Two ring chokes of a solar inverter are potted in a box on the back of its sealed housing, out in the air. Datum: middle of the box's mating face; x across, y up, depth toward the wall.

- Chokes: 69 in diameter, 57 high, axes along the depth, at y ±42. Their tops lie 4.5 below the face. Each stands in a plastic cradle, 73.2 across and 2 thick underneath, with a centre hole of 9.
- Together they give off 48 W, to be led through the potting to outside air that rises along y.
- The housing's pad is flat, with a groove 8 wide and 1.5 deep for its gasket. The gasket is 5 wide and 2 thick, follows a slot-shaped line, 102 x 186, and needs a flat face over it.
- Six M4 screws come from inside the housing and reach 7 deep, at (±43.5, 0) and (±30.8, ±72.8). No water may pass them.
- Room: 118 wide, 87 deep to the wall; from 49 deep on only 94 wide, as the wall mount stands beside it. The mount's M5 locking screw goes in along x at y 81, 74 deep, and its head, 9.5 across, must pass behind the box.
- Rain and dust. 20,000 a year.

The trough's depth adds up: 4.5 above the chokes, 57 for them and 2 for the cradle, so 63.5. Its floor is 75 wide, just over the cradles, and slot-shaped, which keeps the potting thin. Two pins, 8 in diameter and 2 high, centre the cradles.

Die-cast A380 gives walls of 2.5, fins and screw lugs in one piece, with 1.5° draft. The flange, 112 x 196, covers the gasket; its face is milled flat. The M4 threads are blind, in lugs that reach 13 deep, so no water path opens.

Seven upright fins, 3 thick at a pitch of 10 and 18 high, bring the depth to 84 of the 87 available. The middle one is the longest and ends at y ±75.5, just short of the locking screw's head, which reaches down to 76.3. Outer surface, flange included, is about 0.08 m². At 8 W/m²K in still air, 48 W means 48 / (8 x 0.08), about 75 K of rise. That is high, though some heat also leaves through the flange into the housing, so the choke temperature has to be measured before the fins are settled.

The part in build123d (millimetres):

```python
"""Boost choke box. The origin is the middle of the mating face, with Z away from the wall, so depths are negative."""

from math import atan2, copysign, cos, degrees, radians, tan
from build123d import *

WALL, DRAFT, BOSS_DRAFT, ROOT_R, MILLING_STOCK = 2.5, 1.5, 3, 1, 0.5  # die castings
THREAD_PITCH = {3: 0.5, 4: 0.7, 5: 0.8}
LIVE_GAP = 4.5  # through air to earthed metal in the sealed room, for 1100 V
BOX_THREAD = (4, 8.5)
ROW_Y, ROW_PITCH = 48, 84  # the pitch sets the chokes apart; ROW_Y only helps to count them here
BOOST_CORE_H = 39
WINDING_BUILD = 9
CRADLE_T = 2
CRADLE_PIN_D = 8
TROUGH_W = 75
BOX_FLANGE_W, BOX_FLANGE_T, BOX_SCREW_R, BOX_BOSS_D, BOX_BOSS_H = 112, 3, 43.5, 9.5, 13
BOX_FINS, BOX_FIN_PITCH, BOX_FIN_T, BOX_DEPTH = 7, 10, 3, 84
ROWS = [ROW_Y + k * ROW_PITCH for k in (1, 0, -1)]
TRACKER_ROWS = ROWS[:2]
BOOST_CHOKES = (len(TRACKER_ROWS), BOOST_CORE_H)
CUT = Mode.SUBTRACT


def rounded(w, h, r, grow=0):
    """A rounded rectangle, slot or circle, grown all round."""
    w, h, r = w + 2 * grow, h + 2 * grow, max(r + grow, 0.2)
    with BuildSketch() as sketch:
        if 2 * r < min(w, h) - 0.01:
            RectangleRounded(w, h, r)
        elif w == h:
            Circle(w / 2)
        else:
            SlotOverall(max(w, h), min(w, h), rotation=90 * (h > w))
    return sketch.sketch


def tapered(sketch, z0, z1, slope=0):
    """A sketch extruded from z0 to z1, narrowing by the slope on its way."""
    with BuildPart() as block:
        extrude(Pos(0, 0, z0) * sketch, amount=abs(z1 - z0), dir=(0, 0, z1 - z0))
        if slope:
            draft(block.faces().filter_by(Plane.XY, reverse=True), Plane((0, 0, z0), z_dir=(0, 0, z1 - z0)), slope)
    return block.part


def drafted(w, h, r, z0, z1, slope=0, grow=0):
    """A rounded block from z0 to z1."""
    return tapered(rounded(w, h, r, grow), z0, z1, slope)


def turned(*profile):
    """A body of revolution about Z through the corners (radius, z); a third size rounds a corner."""
    with BuildPart() as body:
        with BuildSketch(Plane.XZ) as section:
            Polygon(*[corner[:2] for corner in profile], align=None)
            for radius, z, r in (corner for corner in profile if corner[2:]):
                fillet(section.vertices().sort_by_distance((radius, z))[0], r)
        revolve(axis=Axis.Z)
    return body.part


def blunt(body, z, r):
    """The body with its edges at the height z rounded."""
    return body.fillet(r, body.edges().filter_by_position(Axis.Z, z - 0.01, z + 0.01))


def post(d, z0, z1, slope=0):
    """A round pin or bore from z0 to z1."""
    return turned((0, z0), (d / 2, z0), (d / 2 - abs(z1 - z0) * tan(radians(slope)), z1), (0, z1))


def boss(d, z0, z1, slope=BOSS_DRAFT, r=ROOT_R):
    """A round boss that stands on a wall at z0, with a radius at its foot."""
    rim, sunk = d / 2 + r + 0.1, z0 - copysign(0.3, z1 - z0)
    return turned((0, sunk), (rim, sunk), (rim, z0), (d / 2, z0, r), (d / 2 - abs(z1 - z0) * tan(radians(slope)), z1), (0, z1))


def blind_hole(d, depth, drill_d, drilled):
    """A tapped or reamed hole down from z = 0, with the drill's run-out and point."""
    core = drill_d / 2
    return turned((0, 0), (d / 2, 0), (d / 2, -depth), (core, -depth), (core, -drilled), (0, -drilled - core / tan(radians(59))))


def tapped(d, depth):
    return blind_hole(d, depth, d - THREAD_PITCH[d], depth + 2 * THREAD_PITCH[d])


def cored(d, depth, top=0):
    """The tapered hole that a die's pin, 2.5 across at least, leaves for such a thread."""
    pin = max(d - THREAD_PITCH[d] - 0.5, 2.5)
    return post(pin, top, -min(depth + 2 * THREAD_PITCH[d], 3 * pin - top), DRAFT)


def box_line(chokes, width):
    """The slot-shaped outline of that width round a row of chokes."""
    return width, (chokes - 1) * ROW_PITCH + width, width / 2


def box_screws(chokes):
    slant, end = BOX_SCREW_R * cos(radians(45)), (chokes - 1) * ROW_PITCH / 2
    return ([(i * slant, j * (end + slant)) for i in (-1, 1) for j in (-1, 1)]
            + [(i * BOX_SCREW_R, (k + 0.5) * ROW_PITCH - end) for i in (-1, 1) for k in range(chokes - 1)])


def winding_depth(core_h):
    """How far a choke's middle lies below its box's flange."""
    return LIVE_GAP + WINDING_BUILD + core_h / 2


def trough_depth(core_h):
    return winding_depth(core_h) + core_h / 2 + WINDING_BUILD + CRADLE_T


def trough(chokes, core_h, grow=0, top=0):
    with BuildPart() as body:
        add(drafted(*box_line(chokes, TROUGH_W), -trough_depth(core_h) - grow, -top, -DRAFT, grow))
        fillet(body.edges().group_by(Axis.Z)[0], ROOT_R + grow)
    return body.part


def trough_room(chokes, core_h, top):
    """The trough's hollow, which spares a pin for each cradle."""
    floor = -trough_depth(core_h)
    with BuildPart() as room:
        add(trough(chokes, core_h, top=top))
        with GridLocations(0, ROW_PITCH, 1, chokes):
            add(boss(CRADLE_PIN_D, floor, floor + CRADLE_T, r=ROOT_R / 2), mode=CUT)
    return room.part


def box_casting(chokes, core_h, stock=MILLING_STOCK):
    """A finned trough for potted chokes as it leaves the die, its flange's finished face on z = 0."""
    back, flat_r, end = trough_depth(core_h) + WALL, TROUGH_W / 2 - 4, (chokes - 1) * ROW_PITCH / 2
    lug = blunt(drafted(2 * BOX_BOSS_D, BOX_BOSS_D, BOX_BOSS_D / 2, -BOX_FLANGE_T, -BOX_BOSS_H, BOSS_DRAFT), -BOX_BOSS_H, ROOT_R)
    with BuildPart() as box:
        add(drafted(*box_line(chokes, BOX_FLANGE_W), -BOX_FLANGE_T, stock, -DRAFT))
        add(trough(chokes, core_h, WALL))
        add([Pos(x, y) * Rot(0, 0, degrees(atan2(y - max(-end, min(y, end)), x))) * Pos(-BOX_BOSS_D / 2, 0) * lug for x, y in box_screws(chokes)])
        fillet(box.edges(Select.NEW).filter_by(lambda edge: edge.center().Z < -BOX_FLANGE_T - 1), 2 * ROOT_R)
        fillet(box.faces().filter_by(Plane.XY).sort_by(Axis.Z)[-2].inner_wires()[0].edges(), 1.5)
        for k in range(BOX_FINS):
            x = (k - (BOX_FINS - 1) / 2) * BOX_FIN_PITCH
            reach = end + (flat_r ** 2 - (abs(x) + BOX_FIN_T / 2) ** 2) ** 0.5
            with Locations((x, 0)):
                add(drafted(BOX_FIN_T, 2 * reach, BOX_FIN_T / 2, -back, -BOX_DEPTH, DRAFT))
        floor = box.faces().filter_by(Plane.XY).filter_by_position(Axis.Z, -back - 0.01, 0.01 - back)[0]
        fillet([edge for root in floor.inner_wires() for edge in root.edges()], ROOT_R)
        add([trough_room(chokes, core_h, -stock), *[Pos(spot) * cored(*BOX_THREAD, stock) for spot in box_screws(chokes)]], mode=CUT)
    return box.part


def choke_box(chokes, core_h):
    with BuildPart() as box:
        add(box_casting(chokes, core_h, stock=0))
        with Locations(*box_screws(chokes)):
            add(tapped(*BOX_THREAD), mode=CUT)
    return box.part


result = choke_box(*BOOST_CHOKES)
```
